This one joins a track's drive wheel to its shaft. The wheel is two separate discs, one for each row of the belt's teeth, and both must turn exactly together.

Take the middle between the discs as zero. Their inner faces are at ±21 mm. Each disc has a web 10 mm thick with a 40 mm bore, five 5.5 mm holes on a 54 mm circle, and a 5.2 mm hole for a dowel on the same circle, opposite one of the five.

The shaft is 25 mm, with an 8 x 7 mm key 40 mm long at the middle. A 30 mm collar on it stops your part at -29 mm. The 25 mm length ends in a shoulder at +28 mm, and an M12 thread goes on from there to +48 mm. A nut there presses on a flat plate that lies against the outer disc's web.

It transmits 29 N m, 60 at the peak, and the belt pulls sideways on it with up to 1,860 N. Mud and water all day. Quantity: 40 a year.

Torque comes in by the key and leaves through two discs, so the hub is a spool: two flanges on one sleeve. It is turned from 6061-T6, broached for the key and anodised against the mud.

The flanges are 66 mm across and 9 mm thick, with their outer faces at ±21 mm. Spigots of 39.9 mm centre the discs. Five M5 threads and a 4.98 mm dowel hole run through both flanges in line, so the two discs' teeth match.

Between the flanges the sleeve is waisted to 42 mm. That still leaves 5.2 mm over the keyway. At the peak the key pushes with 60 / 0.0125 = 4,800 N on 3 x 32 mm of the keyway's side: 50 MPa, well within this alloy.

The outer spigot runs to +31 mm, flush with the disc's web and 3 mm past the shaft's shoulder. So the nut's plate clamps the hub against the collar, and does not stop on that shoulder.

CAD program (build123d, mm):

```python
"""Drive hub."""

import math
from build123d import *

def sin(degrees):
    return math.sin(math.radians(degrees))


def cos(degrees):
    return math.cos(math.radians(degrees))


def polar(radius, degrees, about=(0, 0)):
    return about[0] + radius * cos(degrees), about[1] + radius * sin(degrees)


def around(count, diameter, start=0, about=(0, 0)):
    return [polar(diameter / 2, start + 360 * k / count, about) for k in range(count)]


KEY_W = 8
KEY_WAY = 3.3
DISC_WEB = 10
DISC_BORE = 40
HUB_HALF = 21
HUB_END = 29
HUB_D = 66
DRIVE_WAIST = 42
HUB_FLANGE = 9
WHEEL_SCREWS = around(5, 54)
WHEEL_DOWEL = (-27, 0)  # it brings the notches of both discs into line
DRIVE_D = 25
DOWEL_D = 5
DOWEL_SEAT = DOWEL_D - 0.02
ADD, CUT = Mode.ADD, Mode.SUBTRACT
FROM_BASE = (Align.CENTER, Align.CENTER, Align.MIN)


def facing(origin, way, across=None):
    """A place whose z points along way."""
    return Location(Plane(origin, x_dir=across or ((0, 1, 0) if way[0] else (1, 0, 0)), z_dir=way))


def spots(points, at, way=1, axis="z"):
    """Places on a face square to an axis; points hold the other two coordinates."""
    k = "xyz".index(axis)
    return [facing((*p[:k], at, *p[k:]), tuple(way * (i == k) for i in range(3))) for p in points]


def rod(d, points, start, end, axis="z", mode=ADD):
    with Locations(*spots(points, min(start, end), 1, axis)):
        Cylinder(d / 2, abs(end - start), align=FROM_BASE, mode=mode)


def drill(d, points, start, end, axis="z"):
    rod(d, points, start, end, axis, CUT)


def block(xs, ys, zs, mode=ADD):
    with Locations((min(xs), min(ys), min(zs))):
        Box(*(abs(b - a) for a, b in (xs, ys, zs)), align=Align.MIN, mode=mode)


def section(z, outside, bore=None, edge=0.5):
    """Half section of a turned piece: steps of (diameter, top) upward from z, outside and in the bore. Outer corners are chamfered."""
    def stairs(steps):
        return [(d / 2, height) for (d, top), low in zip(steps, [z] + [top for _, top in steps]) for height in (low, top)]

    points, outline = stairs(outside) + stairs(bore or [(0, outside[-1][1])])[::-1], []
    for before, (r, height), after in zip(points[-1:] + points, points, points[1:] + points[:1]):
        here = Vector(r, 0, height)
        back, on = (Vector(p[0], 0, p[1]) - here for p in (before, after))
        size = min(edge, back.length * 0.4, on.length * 0.4)
        outline += [here + back.normalized() * size, here + on.normalized() * size] if r and size > 0.15 and back.cross(on).Y > 0 else [here]
    return Face(Wire.make_polygon(outline))


def keyway(bore, z0, z1, width=KEY_W, depth=KEY_WAY):
    block((0, bore / 2 + depth), (-width / 2, width / 2), (z0, z1), CUT)


def wheel_hub(waist, bore):
    """Flanges and spigots for two discs; the outer spigot ends where the bore does."""
    inner, spigot = HUB_HALF - HUB_FLANGE, DISC_BORE - 0.1
    revolve(section(-HUB_END, [(spigot, -HUB_HALF), (HUB_D, -inner), (waist, inner), (HUB_D, HUB_HALF), (spigot, bore[-1][1])], bore), Axis.Z)
    drill(5, WHEEL_SCREWS, -HUB_HALF, HUB_HALF)
    drill(DOWEL_SEAT, [WHEEL_DOWEL], -HUB_HALF, HUB_HALF)


with BuildPart() as piece:
    wheel_hub(DRIVE_WAIST, [(DRIVE_D, HUB_HALF + DISC_WEB)])
    keyway(DRIVE_D, -HUB_END, HUB_HALF + DISC_WEB)

result = piece.part
```
